A satellite receiver with a built-in compass stands on the nose of a large electric drone. This part holds it up, away from the high currents in the frame. 60 a year.

Datum: top of the nose's roof, z up.
- Roof: 6 mm thick, plastic, with a 16.5 mm hole; free room for 25 mm below it.
- Receiver: 160 g, 36 mm high, flat underside, at least 70 mm above the roof. Three M3 threads, 8 mm deep, on a 56 mm circle, one of them straight aft.
- Its 4 mm lead has to run down into the nose, out of the weather.
- A hand may push the receiver's top sideways with 100 N.
- It must not be magnetic.

Everything about it is round except three screw holes, so it is turned from 6061-T6 bar, which does not disturb the compass. The receiver stands 78 mm above the roof.

The column is 30 mm thick and carries an 8 mm flange of 70 mm, which supports the receiver beyond its screws. These come from below through 3.4 mm holes, drilled in a jig. A 9 mm bore takes the lead down the middle.

Below the roof the mast ends in an M16 × 1 stud, 16 mm long, for a panel nut. The column's shoulder spreads the clamping force on the plastic. A relief groove of 14 mm lets the thread run out, and it is the weakest section: 100 N acting 116 mm above it gives about 52 MPa.

CAD program (FreeCAD, mm):

```python
"""Mast."""

import math

import FreeCAD as App
import Part
from FreeCAD import Vector

MAST_D, MAST_H, MAST_TOP_D, MAST_TOP_T, MAST_STUD, MAST_BORE, GNSS_PCD = 30, 78, 70, 8, 16, 9, 56
CLEAR = {3: 3.4, 4: 4.5, 5: 5.5, 6: 6.6}


def sin(degrees):
    return math.sin(math.radians(degrees))


def cos(degrees):
    return math.cos(math.radians(degrees))


def polar(r, degrees):
    return r * cos(degrees), r * sin(degrees)


def ring_of(r, count, start=0, z=0):
    return [Vector(*polar(r, start + 360 * k / count), z) for k in range(count)]


def bore(shape, places, d, depth):
    """Holes down the z axis of each place."""
    return shape.cut([Part.makeCylinder(d / 2, depth, p, Vector(0, 0, -1)) for p in places])


def turned(points):
    """Revolves a profile of (radius, height) points about z."""
    corners = [Vector(r, 0, z) for r, z in points]
    face = Part.Face(Part.makePolygon(corners + corners[:1]))
    return face.revolve(Vector(0, 0, 0), Vector(0, 0, 1), 360)


def groove(shape, d, span):
    """A groove round a shaft, down to diameter d."""
    return shape.cut(turned([(d / 2, span[0]), (d, span[0]), (d, span[1]), (d / 2, span[1])]))


GNSS_HOLES = ring_of(GNSS_PCD / 2, 3, 90, MAST_H)
MAST_NECK, MAST_RELIEF = MAST_H - MAST_TOP_T, (MAST_STUD - 2, (-2, 0))
MAST_SIDE = [(MAST_STUD / 2 - 0.8, -MAST_STUD), (MAST_STUD / 2, 0.8 - MAST_STUD), (MAST_STUD / 2, 0), (MAST_D / 2, 0), (MAST_D / 2, MAST_NECK - 3), (MAST_D / 2 + 3, MAST_NECK),
             (MAST_TOP_D / 2, MAST_NECK), (MAST_TOP_D / 2, MAST_H)]

mast = turned([(MAST_BORE / 2, -MAST_STUD), *MAST_SIDE, (MAST_BORE / 2, MAST_H)])
mast = groove(mast, *MAST_RELIEF)
mast = bore(mast, GNSS_HOLES, CLEAR[3], MAST_TOP_T)

result = mast.removeSplitter()
Part.show(result)
```
